- Closes the front of a drone's battery for good, and keeps its cells from sliding forward.
- Datum: middle of the pack's underside, seen from the front; depths run back from the sleeve's mouth.
- Sleeve: 88 x 71 mm outside, 84 x 67 inside.
- Circuit board: 75 x 62 mm, centre 35 mm up, front face 13.3 mm deep. The ends of the cell holders press on its back, 35.4 to 37.4 mm either side of the middle.
- Keep clear, near the board's left edge: soldered tabs from 28 to 15 mm below its centre and 6.5 mm either side of it. At both edges: plugs 24 mm above it.
- Socket, 22 x 14 mm, passes through at (7, 19.5).
- A stick-on key at (0, 63) has a tail to pass; a vent patch, 18 x 19 mm, sits at (-25, 36).
- Shock when a loose pack is dropped: 1.9 kg of cells at 20 g, 370 N, must not bend the board.
- Rain; 120 a year.

The shock decides the shape. If the cells pushed on the middle of the board, it would bend over its socket. So four stops reach back from the lid and meet the board only at its edges, right in front of the holders' ends. They are 5 and 10 mm high and fit between the tabs and plugs. Contact is 2 x 15 x 2 = 60 mm², or 6 MPa at 370 N.

The stops end 0.2 mm short of the board, so that they don't keep the lid from closing. But the lid holds the board's socket: left empty, this gap would let a shock bend the board's edges forward by 0.2 mm before the stops took the load, which the brief forbids. The cells have another 0.2 mm of play behind them, which makes the gap 0.4 mm when they are pushed fully back. So the sleeve stands on its rear end with the cells pushed down, and each stop's seat gets a bead of filled epoxy, 1 mm thick, just before the lid goes in; it sets against the board and closes the gap. Its filler is mineral, not metal, as some squeezes out beside the tabs.

The stops are glued along the sleeve's walls. Their 390 mm² of bond sees under 1 MPa, even without the lip.

The plate is 2 mm thick, with a lip 4 mm deep that enters the sleeve with 0.1 mm for glue. A collar of the same depth surrounds the socket, which is also bonded in. Two 5 mm holes serve the key's tail and the vent.

ASA matches the weather. The lid prints solid, on its outer face, so the lip and stops rise without support.

The model, in build123d:

```python
"""Battery lid. Bonded into the sleeve's mouth, and round the socket. Four stops, bonded along the sleeve, take the board's edges in a rebate and hold the block of cells back by its holders' ends.

x runs to the right, y back and z up. The origin is on the pack's underside, at the middle of its width and length; the sleeve's mouth is at y = -98."""

from build123d import *

HIGH = (Align.CENTER, Align.CENTER, Align.MAX)
BOND = 0.1  # glue line a side
BOARD = 1.6
LEAD_X = 7
PACK_Z, PACK, PACK_WALL, PACK_ROUND = 450, (88, 200, 71), 2, 3
CELL_D = 21.6
CELL_COLUMNS = 8
CELL_ROWS = 3
BARRIER = (12, 70, 0.3)
CELL_PITCH = CELL_D + BARRIER[2]
HOLDER_HALF = (CELL_COLUMNS - 1) * CELL_PITCH / 2 + CELL_D / 2 + 3
CELL_Y = PACK[1] / 2 - PACK_WALL - HOLDER_HALF - 0.2
MONITOR, MONITOR_Y = (75, 62), CELL_Y - HOLDER_HALF  # the board lies on the holders' front ends
LINER = (68, 170, 0.3)
CORE_HEIGHT = (CELL_ROWS - 1) * CELL_PITCH + CELL_D
CORE_Z = PACK_WALL + LINER[2] + CORE_HEIGHT / 2
LID_LIP = (1.5, 4)
LID_HOLE = 5
LID_STOPS = [(-11, 5), (14, 10)]  # middle above the board's centre, and height; they miss its tabs and plugs
LID_STOP_X, LID_STOP_PLAY, LID_STOP_LEAD_IN = 34, 0.2, 1  # filled epoxy closes the play between the seats and the board
PLUG_Z = 19.5
KEY_AT = (0, 63)
VENT_AT = (-25, 36)
SOCKET = (22, 14, 21)
BATTERY = Pos(0, 0, PACK_Z)
PACK_FACE = BATTERY * Pos(0, -PACK[1] / 2, 0) * Rot(90, 0, 0)


def on(frames, spots, z=0, turn=Location()):
    """The places at these spots and this height in each of the frames."""
    return [frame * Pos(x, y, z) * turn for frame in frames for x, y in spots]


def bored(d, depth):
    """A flat-bottomed hole down from the present places."""
    Cylinder(d / 2, depth, align=HIGH, mode=Mode.SUBTRACT)


PACK_MOUTH = PACK_WALL - PACK[1] / 2


def pack_section(y, inset=0):
    """Across the battery at this y; it faces forward."""
    with BuildSketch(Plane.XZ.offset(-y)) as section:
        with Locations((0, PACK[2] / 2)):
            RectangleRounded(PACK[0] - 2 * inset, PACK[2] - 2 * inset, max(PACK_ROUND - inset, 0.8))
    return section.sketch


(lip, depth), face = LID_LIP, Plane(BATTERY.inverse() * PACK_FACE)
side, edge, seat = PACK[0] / 2 - PACK_WALL - BOND, MONITOR[0] / 2 + LID_STOP_PLAY, MONITOR_Y - BOARD - LID_STOP_PLAY
stop = [(LID_STOP_X, PACK_MOUTH), (side, PACK_MOUTH), (side, seat), (side - LID_STOP_LEAD_IN, MONITOR_Y), (edge, MONITOR_Y), (edge, seat), (LID_STOP_X, seat)]
with BuildPart() as lid:
    extrude(pack_section(PACK_MOUTH), PACK_WALL)
    chamfer(lid.faces().sort_by(Axis.Y)[0].edges(), 0.8)
    extrude(pack_section(PACK_MOUTH, PACK_WALL + BOND), -depth)
    extrude(pack_section(PACK_MOUTH, PACK_WALL + BOND + lip), -depth, mode=Mode.SUBTRACT)
    for margin, mode in ((lip, Mode.ADD), (0, Mode.SUBTRACT)):
        with BuildSketch(face):
            with Locations((LEAD_X, PLUG_Z)):
                RectangleRounded(SOCKET[0] + 4 * BOND + 2 * margin, SOCKET[1] + 4 * BOND + 2 * margin, 2 + margin)
        extrude(amount=-PACK_WALL - depth, mode=mode)
    for middle, height in LID_STOPS:
        with BuildSketch(Plane.XY.offset(CORE_Z + middle)):
            for way in (-1, 1):
                Polygon(*[(way * x, y) for x, y in stop[::way]], align=None)
        extrude(amount=height / 2, both=True)
    with Locations(*on([face.location], [KEY_AT, VENT_AT])):  # under the key, for its tail, and under the vent
        bored(LID_HOLE, PACK_WALL)

result = lid.part
```
